A pipe socket hangs from a strut channel by this plate. Put the datum at the centre of its upper face, with the channel running along y.

Above, the channel's lips bear on it along two lines at x = ±15.9 mm. Between them, a nut bar 114.3 mm long has a flat tongue 20 mm wide, 0.7 mm above the plate. Two 3/8 inch bolts come up from below into the bar at y = ±42.9 mm, with heads 14.3 mm across flats. Below, a steel tube of 54 mm outside and 44.45 mm bore is welded on at the centre. The weld fixture locates it with a plug entered from above.

The tube pulls down with 2,224 N, and must be held even with the bolts slack. Tight, each bolt pulls 13.6 kN. Make 6,000 a year for indoor use.

The bolts decide the thickness. To span the lips alone without yielding, the plate would need well over 5 mm. The tongue is there to back it, so I choose 3 mm S355: it grips the lips first, then dishes 0.7 mm and seats.

With slack bolts each side carries 1,112 N at 15.9 mm from bolt to tube. Over a 57.15 mm width that is 206 MPa, 0.58 of yield. The width also leaves 1.6 mm beside the tube, so most of the weld must go into a bevel on the tube.

The length matches the bar at 114.3 mm and leaves 9.1 mm of metal beyond each bolt hole. The holes are 10.3 mm, clearance for 3/8 inch. The centre opening equals the tube's bore, so that one plain plug locates both.

It is a flat blank with three round holes and 3.2 mm corners, which suits a pierce and blank die.

CAD program (FreeCAD, mm):

```python
"""Adapter plate. Flange of the socket, underside on z = 0; a plug through its opening centres the socket for welding."""

import FreeCAD as App
import Part
from FreeCAD import Vector

INCH = 25.4
BOLT_HOLE_D = 13 / 32 * INCH
PLATE_LENGTH = 4.5 * INCH
PLATE_WIDTH = 2.25 * INCH
PLATE_T = 3  # 11 gauge
PLATE_CORNER_R = INCH / 8
BOLT_SPACING = 3.375 * INCH
SOCKET_BORE = 1.75 * INCH

plate = Part.makeBox(PLATE_WIDTH, PLATE_LENGTH, PLATE_T, Vector(-PLATE_WIDTH / 2, -PLATE_LENGTH / 2, 0))
corners = [e for e in plate.Edges if e.BoundBox.ZLength > PLATE_T / 2]
plate = plate.makeFillet(PLATE_CORNER_R, corners)

holes = [Part.makeCylinder(SOCKET_BORE / 2, PLATE_T + 2, Vector(0, 0, -1))]
for y in (-BOLT_SPACING / 2, BOLT_SPACING / 2):
    holes.append(Part.makeCylinder(BOLT_HOLE_D / 2, PLATE_T + 2, Vector(0, y, -1)))

result = plate.cut(holes)
Part.show(result)
```
